The rotor of a small synchronous motor turns on this shaft at 500 rpm, either way, and drives a gearbox from its front end. Measured from that end, a steel pinion with a 3 mm bore occupies the first 5.6 mm and needs a stop behind it. Porous bronze bushes of 4 mm bore lie at 6.6 to 15.1 mm and at 51.9 to 60.4 mm, and the closed housing behind the rear one ends at 63.9 mm. A nylon hub that carries the magnet is moulded on between 15.45 and 51.3 mm. When the driven auger jams, an estimated 128 Nmm passes through, and the pinion's teeth push sideways with 38 N at 2.45 mm. The motor is never oiled, and 60,000 shafts are made a year.

Three short steps in diameter are all this shaft needs, so it is cut from wire and cold headed, with its front end extruded down. At 60,000 a year that saves turning each one.

The front 5.6 mm measures 3.012 mm, a press fit in the pinion. Behind it the shaft is 3.95 mm, which gives 0.05 mm of play in the bushes and a 0.47 mm shoulder for the pinion to stop against. In a jam, bending in the thin end is only 38 x 3.15/2.68 = 45 MPa.

A knurl 4.2 mm across and 26 mm long grips the hub. It ends about 5 mm inside the nylon at both ends, so no ridge comes near the bushes. In a jam the nylon round it is sheared by 128/2.1/(π x 4.2 x 26) = 0.18 MPa.

The steel is 16MnCr5, case-hardened and ground, because the journals run in bronze for life. The overall length of 60.4 mm ends level with the rear bush.

The part in FreeCAD (millimetres):

```python
"""Rotor shaft. Z = 0 lies in the middle of the knurl."""

import FreeCAD as App
import Part
from FreeCAD import Vector

PADS = 25
PINION_FRONT, PINION_W, PINION_BORE, PINION_TIGHT = 14.4, 5.6, 3, 0.012
RUN = 0.05
CHAMFER = 0.3
CAN_DEPTH = 42.8
PLATE_T = 3
SPACER_T = 2.1
YOKE_T = 2
BOBBIN_L = 13.5
PHASE_L = BOBBIN_L + 2 * YOKE_T
STATOR_FRONT = PLATE_T + SPACER_T
PHASES = [STATOR_FRONT, STATOR_FRONT + PHASE_L]
ROTOR_MIDDLE = PHASES[1]
ROTOR_D, KNURL_D, KNURL_L = 4, 4.2, 26
ROTOR_BUSH_L = 7
ROTOR_FRONT, ROTOR_REAR = PINION_FRONT - PADS, CAN_DEPTH + ROTOR_BUSH_L

front, rear, step = ROTOR_FRONT - ROTOR_MIDDLE, ROTOR_REAR - ROTOR_MIDDLE, ROTOR_FRONT - ROTOR_MIDDLE + PINION_W
sections = [
    Part.makeCylinder(d / 2, end - start, Vector(0, 0, start))
    for d, start, end in ((PINION_BORE + PINION_TIGHT, front, step), (ROTOR_D - RUN, step, rear), (KNURL_D, -KNURL_L / 2, KNURL_L / 2))
]
shaft = sections[0].multiFuse(sections[1:]).removeSplitter()
ends = [e for e in shaft.Edges if min(abs(e.CenterOfMass.z - front), abs(e.CenterOfMass.z - rear)) < 1e-4]
shaft = shaft.makeChamfer(CHAMFER, ends)

result = shaft
Part.show(result)
```
